- Fixed axle across the lifting carriage of a pallet truck. A lever tube turns on it by about 40° at every lift.
- Datum: middle of the truck.
- Carried by two 20 mm ribs with reamed 30 mm holes. Their inner faces are at ±237 mm and their outer faces at ±257 mm, up to 0.5 mm further apart in all after welding.
- The tube runs on two lined bushes, 30 mm bore and 40 mm long, centred at ±216.5 mm.
- Load: about 38 kN on each bush, at the start of a lift with full payload.
- It goes in from one side after the ribs are welded, must not creep sideways, and has to come out again in a customer's workshop.
- Dry indoor use, no regreasing.
- 500 a year.

The bush's load acts 30.5 mm inside the rib's middle. That bends the axle with 38 kN × 30.5 mm = 1.16 kNm, or about 440 MPa on a 30 mm bar. Mild steel would yield, so I take 42CrMo4, quenched and tempered, which holds about 750 MPa at this size.

It is a plain bar without shoulders, 524 mm long, so it slides in from either side. Centreless grinding brings the whole length to 29.94 mm in one pass. That suits both the reamed ribs and the lined bushes, which need a smooth surface. Zinc plating keeps rust away from them.

A circlip groove, 28.6 mm across, sits just outside each rib. The grooves allow for the 0.5 mm of welding spread plus 0.3 mm of end float a side. Circlip pliers take the rings off, and a drift from the other side pushes the axle out. But through the lever the axle also holds up the fork tips, which drop when it leaves. So the forks must first be lowered, emptied and blocked up under both tips until their load rollers hang free.

CAD program (build123d, mm):

```python
"""Lever axle."""

from build123d import *

CIRCLIP = {16: (15.2, 1.1, 1, 20), 20: (19, 1.3, 1.2, 23.6), 30: (28.6, 1.6, 1.5, 36)}  # DIN 471: groove, its width, ring, outside
PIN_PLAY = 0.06
PIN_END = 4.5
END_FLOAT = 0.3
WELD_FLOAT = 0.5
RIB_X = 237
RIB_T = 20
AXLE_D = 30


def outline(*corners, mode=Mode.ADD):
    """A polygon in the open sketch; a corner is (x, y) or (x, y, radius)."""
    face = Face(Wire.make_polygon([c[:2] for c in corners]))
    for radius in {c[2] for c in corners if len(c) > 2}:
        spots = [Vector(c[:2]) for c in corners if c[2:] == (radius,)]
        face = face.fillet_2d(radius, [v for v in face.vertices() if any((Vector(v) - s).length < 1e-4 for s in spots)])
    add(face, mode=mode)


def clip_end(d, face):
    """The profile of a pin's end, with the circlip's groove just past the given face."""
    r, (groove, width, _, _), z = (d - PIN_PLAY) / 2, CIRCLIP[d], face + END_FLOAT
    return [(r, z), (groove / 2, z), (groove / 2, z + width), (r, z + width), (r, z + PIN_END - 0.8), (r - 0.8, z + PIN_END), (0, z + PIN_END)]


with BuildPart() as p:
    with BuildSketch(Plane.XZ):
        end = clip_end(AXLE_D, RIB_X + RIB_T + WELD_FLOAT / 2)
        outline(*end, *[(r, -z) for r, z in reversed(end)])
    revolve(axis=Axis.Z)

result = p.part
```
